- An operator turns this part by a star knob to set how hard a spring presses a film brake.
- Datum: the inner face of a fixed steel post. The post is 12 mm thick, unmachined, with a 10.1 mm bore.
- Inside: a bronze nut, 10 mm thick and kept from turning, pushes the spring. It travels 10 mm, between 6 and 26 mm from the datum.
- The spring, 18 mm inside, reaches on to the brake arm, 53 mm from the datum. It pushes back with up to 423 N with the brake on, and about 460 N while the brake is released, which moves the arm 1 mm toward the nut.
- Outside: a cover ends 23 mm from the datum. Beyond it sit a lock nut M8, 4 mm thick, and the knob, 60 mm across, with an M8 thread 16 mm deep.
- It must not come out of the post when the spring is slack.
- 400 a year.

The part turns but must not travel, so it needs a shoulder on one side of the post and a retainer on the other. It is turned and threaded from both ends in free-cutting steel, and zinc plated.

The spring pushes the nut outward, so a collar of 18 x 4 mm bears on the post's inner face. At 460 N its pressure is about 2.6 MPa. A clip in a groove 13 mm from the collar only keeps the spindle in. That leaves 1 mm of play on the 12 mm post, enough for an unmachined plate's thickness to vary.

The inner thread is M10 with a pitch of 1.5 mm: 10 mm of travel takes 6.7 turns, at roughly 0.8 N m. It runs on to 47 mm, inside the spring, and ends 6 mm short of the arm, or 5 mm while the brake is released.

The outer end steps down to M8, starting outside the cover, for lock nut and knob.

CAD program (CadQuery, mm):

```python
"""Spindle. Drawn from the post's inner face: M10 in the pressure nut, a collar, and M8 for the knob."""

import cadquery as cq

POST_T = 12
CLIP_PLAY, CLIP_GROOVE = 1, 1.05  # end play for the thickest plate, and the width of the clip's groove; the spring holds the spindle on its collar

groove = POST_T + CLIP_PLAY

# half section (radius, z)
profile = [
    (0, -47), (4, -47), (5, -46), (5, -7), (3.8, -7), (3.8, -4), (9, -4), (9, 0), (4.97, 0),
    (4.97, groove), (4, groove), (4, groove + CLIP_GROOVE), (4.97, groove + CLIP_GROOVE),
    (4.97, 24), (3.1, 24), (3.1, 26.5), (4, 26.5), (4, 45.2), (3.2, 46), (0, 46),
]

result = cq.Workplane("XZ").polyline(profile).close().revolve(360, (0, 0), (0, 1))
```
